A drone sprays by letting liquid run onto a small spinning part that flings it off as droplets. Heights are from the lower face of a 7 mm collar on the motor's shaft, against which the part seats.
- Shaft: 3 mm, with a flat 1.1 mm from its axis. An M3 thread runs from 7 to 14 mm below the collar and takes a washer and nut.
- Speed: 4,000 to 10,000 rpm.
- Liquid: 0.4 l/min, surface tension 0.035 N/m. It arrives 18.9 mm from the axis and 9.6 mm above the collar's face, aimed down and inward at 32° to the axis. The nozzle's tip, 4 mm across, reaches down to 8.5 mm above that face.
- Droplets: 120 to 220 µm, set by speed.
- The motor's housing, 55 mm across, lies 9 mm above the collar's face. Its middle, 29 mm across, comes down to 6.5 mm, and screw heads within a radius of 11 mm reach down to 4.6 mm.
- Changed by hand when worn; chemicals.
- Annual need: 1,000.

Droplet size sets the diameter. By d = 3.8/ω x √(σ/ρD), a 42 mm disc gives 105 µm at 10,000 rpm and 262 µm at 4,000. Under about 32 mm it would miss 120 µm at full speed.

The form is an open cone. Its wall leans 33° from the axis, almost parallel to the jet, so the liquid passes the rim and lands on the flat floor about 9 mm out. Spin then spreads it up the wall. The rim has 36 V-shaped notches that divide the film into threads before it breaks up. It stands 7 mm above the collar's face, 2 mm under the housing, 1.5 mm under the nozzle's tip and well outside the screw heads.

The hub is 8 mm high, so the nut meets the disc before it runs out of thread. Its bore has a flat that takes the drive.

Acetal is light, wears well and resists most chemicals. The mould's core forms the inside, the notches and the bore in one shot.

The model, in build123d:

```python
"""Disc. A cone, open upward, that flings the liquid off its toothed rim. Its origin is on the axis, level with the housing's underside, 9 mm above the collar's face."""

from build123d import *

DISC_SHAFT = 3
DISC_FLAT = 1.1
DISC_R, DISC_RIM, DISC_FOOT_R, DISC_FOOT, DISC_WALL, DISC_HUB, DISC_TEETH = 21, -2, 12, -17, 1.6, -9, 36


def half_section(points):
    """Half the section of a round piece, as (radius, height)."""
    with BuildSketch(Plane.XZ) as section:
        Polygon(*points, align=None)
    return section.sketch


with BuildPart() as part:
    lip, floor = DISC_RIM - 2, DISC_FOOT + DISC_WALL
    revolve(half_section([(0, DISC_FOOT), (DISC_FOOT_R - 2, DISC_FOOT), (DISC_FOOT_R + 1.2, DISC_FOOT + 1.8), (DISC_R, lip), (DISC_R - 0.1, DISC_RIM), (DISC_R - 1.2, DISC_RIM),
                          (DISC_FOOT_R, floor + 1.4), (DISC_FOOT_R - 2.4, floor), (3.7, floor), (3.5, DISC_HUB), (0, DISC_HUB)]), Axis.Z)
    with Locations((0, 0, DISC_RIM)), PolarLocations(DISC_R - 1, DISC_TEETH):
        Box(4, 1.2, 1.2, rotation=(45, 0, 0), mode=Mode.SUBTRACT)
    with BuildSketch(Plane.XY.offset(DISC_FOOT)):
        Circle(DISC_SHAFT / 2 + 0.05)
        with Locations((DISC_FLAT + 0.05, 0)):
            Rectangle(2, 4, align=(Align.MIN, Align.CENTER), mode=Mode.SUBTRACT)
    extrude(amount=DISC_HUB - DISC_FOOT, mode=Mode.SUBTRACT)

result = part.part
```
